- Purpose: keeps the output bearing's inner ring on its hub, and gives the output seal a surface to run on, in a robot joint that turns up to 210°/s.
- Datum: the face of the next link, which turns with the hub. This part must not touch it, or it would steal clamping force from the hub's screws.
- Hub, aluminium: M88 x 1 thread up to 12.5 mm from the datum, then a relief, then a 90.015 mm journal from 14.5 mm.
- Bearing: inner ring begins at 17 mm, bore 90.
- Lip seal 100 x 120 x 12, from 1 to 13 mm. It is already in place when this part goes in from the link's side.
- Grease on one side, dust and splashes on the other.
- Two per robot, 400 a year.

Clamping the bearing and carrying the seal happen at the same place, so one ring nut does both. It is 16.5 mm long and ends 0.5 mm short of the link, so the link's screws press only on the hub.

A thread alone centres poorly, and the seal would run out. The last 3.5 mm of the bore is therefore plain, at 90.06 mm, and guides on the hub's journal for 2.5 mm. The outside is 100 mm for the lip. At 210°/s the lip slides at only π × 0.1 × 210 / 360 = 0.18 m/s, so hard-anodised aluminium is enough, with no steel ring. On bare aluminium dust under the lip wears a groove that leaks, so the outside is hard-anodised 0.05 mm thick and polished to Ra 0.2 to 0.8 µm. Half of the layer grows outward, so the outside is first turned to 99.95 mm. Bore and thread are masked: the layer would narrow the plain bore by about 0.05 mm, more than its 0.045 mm play on the journal. The end that enters the seal has a 1 mm chamfer, to spare the lip.

It is turned from 7075 tube in two chuckings. The wall beside the thread is 6 mm, which leaves room for six blind spanner holes, 3 mm across and 3 deep, in the face toward the link.

The model, in FreeCAD, to its finished sizes:

```python
"""Medium seal sleeve."""

import math
import FreeCAD as App
import Part
from FreeCAD import Vector

LEAD = 0.5  # lead-in chamfer
SLEEVE_LAND, SLEEVE_RELIEF, SLEEVE_PLAY = 2.5, 2, 0.06  # the seal sleeve is a ring nut: its centring land, relief and play
SPANNER_HOLES, SPANNER_D = 6, 3  # in its face, as deep as they are wide
SEAM = 0.5  # running gap at a joint's seam

front = 30  # length of the neck
roller = (90, 130, 16)  # crossed roller bearing
sleeve_thread = 88  # on the hub, in front of that bearing
register = 3  # how deep its outer ring stands in the housing
output_seal = (100, 120, 12)

roller_top = front + register
roller_z = roller_top - roller[2]
land_z = roller_z - SLEEVE_LAND
sleeve_step = land_z - SLEEVE_RELIEF / 2


def outline(corners):
    """Corners (diameter, z) or (diameter, z, chamfer) of a closed half section, as points (radius, 0, z)."""
    plain, points = [Vector(c[0] / 2, 0, c[1]) for c in corners], []
    for k, corner in enumerate(corners):
        if len(corner) > 2:
            for p in (plain[k - 1], plain[(k + 1) % len(plain)]):
                points.append(plain[k] + (p - plain[k]).normalize() * corner[2])
        else:
            points.append(plain[k])
    return points


def half_section(corners):
    points = outline(corners)
    return Part.Face(Part.makePolygon(points + points[:1]))


def polar(radius, angle):
    return radius * math.cos(math.radians(angle)), radius * math.sin(math.radians(angle))


def circle_of(screws, start=0):
    count, _, diameter = screws
    return [polar(diameter / 2, start + k * 360 / count) for k in range(count)]


def seal_sleeve_section():
    land = roller[0] + SLEEVE_PLAY
    return [
        (sleeve_thread, SEAM),
        (output_seal[0], SEAM, LEAD),
        (output_seal[0], roller_z, 1),
        (land, roller_z, 0.3),
        (land, sleeve_step),
        (sleeve_thread, sleeve_step),
    ]


def spanner_spots():
    return circle_of((SPANNER_HOLES, SPANNER_D, (sleeve_thread + output_seal[0]) / 2))


def seal_sleeve():
    """Ring nut that clamps the bearing's inner ring to the hub's rim; the lip seal runs on it."""
    # It stands clear of the link, so the hub's screws press only the 0.2 mm friction shim between hub and link. Compound locks and seals its thread.
    # Outside hard-anodised 0.05 thick and polished to Ra 0.2 to 0.8 for the lip; bore and thread masked.
    sleeve = half_section(seal_sleeve_section()).revolve(Vector(0, 0, 0), Vector(0, 0, 1), 360)
    holes = [Part.makeCylinder(SPANNER_D / 2, SPANNER_D, Vector(x, y, SEAM)) for x, y in spanner_spots()]
    return sleeve.cut(holes)


result = seal_sleeve()
Part.show(result)
```
